This is the floor of a six-legged robot's body. Datum: centre of its outer face, x forward, y to the robot's right, z down.

- Five upright walls stand on it, with M3 nuts in their feet: at x = 184.5, −25.5 and −184.5, y = ±20.5 and ±34.5; and at x = ±197.5, y = ±18.5. The end walls are 52 mm wide, with outer faces at x = ±204.
- Four M3 standoffs: x = −137.5 and −35.5, y = −8 and −35.
- A 165 g battery, 84 × 35 mm, centred at (−86.5, −22.5), on a 6 mm foam pad, held by a 16 mm strap and slid out toward −y.
- Legs turn about x = 0 and ±159, y = ±42.5. Their turning links come down to 13 mm above the inner face, and the fixed pivots on the axes to 9 mm. A lead crosses the deck's edge beside each axis.
- Each leg puts up to 17 N into the deck's plane.
- Dry indoor use; 100 a year, without special tools.

The deck must stay flat over 408 mm while leaving the hips free. I laser it from 1.5 mm 5052 and fold a lip along each side, 7.5 mm deep overall. That raises the section from about 24 to 300 mm⁴, twelve times stiffer than flat sheet. The lip stands 6 mm above the inner face, leaving 7 mm under the turning links for a lead and its edge guard, and 3 mm under the pivots.

The plan is 86 mm wide, so its edges lie under the hip axes. The ends taper to 53 mm, to suit the 52 mm walls, with 6 mm corner radii.

All screw holes are 3.4 mm. The 26 mm opening at x = −93 passes the battery strap; its twin is in the front half, and eight 11 mm openings lie along the sides. Laser and brake suit 100 a year, as neither needs a special tool. The finish is black anodising.

The part in FreeCAD (millimetres):

```python
"""Lower deck."""

import FreeCAD as App
import Part
from FreeCAD import Vector

SHEET = 1.5
BEND_R = 1.5
FOLD = BEND_R + SHEET  # from a web's outer face to the flat of its flange
M3_HOLE = 3.4
FLANGE_ROW = 13.5
BRACKET_HOLE = 5.5
SIDE_FACE = FLANGE_ROW + BRACKET_HOLE  # from a hip's axis to the outer face of its bulkhead
DECK_L, DECK_W, DECK_NOSE, NOSE_R = 408, 86, 53, 6
LIP_L, LIP_H, LIP_R = 384, 7.5, 1.5
BIG_HOLE, BIG_HOLE_X = 26, 93
SMALL_HOLE, SMALL_HOLE_X, SMALL_HOLE_Y = 11, (41.5, 144), 28.5
HIP_PITCH = 159
STATIONS = {"front": (HIP_PITCH, 1), "middle": (0, -1), "rear": (-HIP_PITCH, -1)}  # x of the hips, and the side their bulkhead is on
TAB_HOLE = 6.5
BULKHEAD_SCREWS = (-34.5, -20.5, 20.5, 34.5)
WALL_SCREWS = (-18.5, 18.5)
BOARD_AT = (-86.5, 11)
BOARD_HOLES = [(x, y) for x in (-51, 51) for y in (-3, 24)]
BOTH = (1, -1)


def rounded_bar(width, top, depth, radius):
    """A bar along x from z = -depth up to z = top, its two long upper edges rounded."""
    bar = Part.makeBox(DECK_L, width, top + depth, Vector(-DECK_L / 2, -width / 2, -depth))
    edges = [e for e in bar.Edges if e.Length > DECK_L - 1 and e.CenterOfMass.z > top - 0.01]
    return bar.makeFillet(radius, edges)


def channel(span, depth):
    """A folded channel: the web's outer face on z = 0, flanges toward -z, span over their outer faces."""
    outer = rounded_bar(span, 0, depth, FOLD)
    inner = rounded_bar(span - 2 * SHEET, -SHEET, depth, BEND_R)
    return outer.cut(inner)


def deck_plan(more_holes):
    """The deck's outline with its openings and screw holes, as deep as the lips."""
    flat = DECK_W / 2 - FOLD
    side = [(DECK_L / 2, DECK_NOSE / 2), (LIP_L / 2, flat), (LIP_L / 2, DECK_W / 2)]
    half = [(x, -y) for x, y in side[::-1]] + side
    points = [Vector(x, y, -LIP_H) for x, y in half + [(-x, -y) for x, y in half]]
    plan = Part.Face(Part.makePolygon(points + points[:1])).extrude(Vector(0, 0, LIP_H))
    ends = [e for e in plan.Edges
            if abs(e.CenterOfMass.x) > DECK_L / 2 - 0.01 and abs(e.CenterOfMass.z + LIP_H / 2) < 0.01]
    plan = plan.makeFillet(NOSE_R, ends)

    holes = [(k * BIG_HOLE_X, 0, BIG_HOLE) for k in BOTH]
    holes += [(j * x, k * SMALL_HOLE_Y, SMALL_HOLE) for x in SMALL_HOLE_X for j in BOTH for k in BOTH]
    holes += [(x, y, M3_HOLE) for x, y in DECK_SCREWS + more_holes]
    return plan.cut([Part.makeCylinder(d / 2, LIP_H + 2, Vector(x, y, -LIP_H - 1)) for x, y, d in holes])


DECK_SCREWS = [(x + k * (SIDE_FACE + TAB_HOLE), y) for x, k in STATIONS.values() for y in BULKHEAD_SCREWS]
DECK_SCREWS += [(k * (DECK_L / 2 - TAB_HOLE), y) for k in BOTH for y in WALL_SCREWS]
STANDOFFS = [(BOARD_AT[0] + x, BOARD_AT[1] + y) for x, y in BOARD_HOLES]
BOARD_SCREWS = [(x, -y) for x, y in STANDOFFS]  # the same, seen from below
more_holes = BOARD_SCREWS

part = channel(DECK_W, LIP_H).common(deck_plan(more_holes)).removeSplitter()

# lower corners of the lips
corners = [e for e in part.Edges if e.CenterOfMass.z < -LIP_H + 0.01 and e.Length < 2 * SHEET]
result = part.makeFillet(LIP_R, corners)
Part.show(result)
```
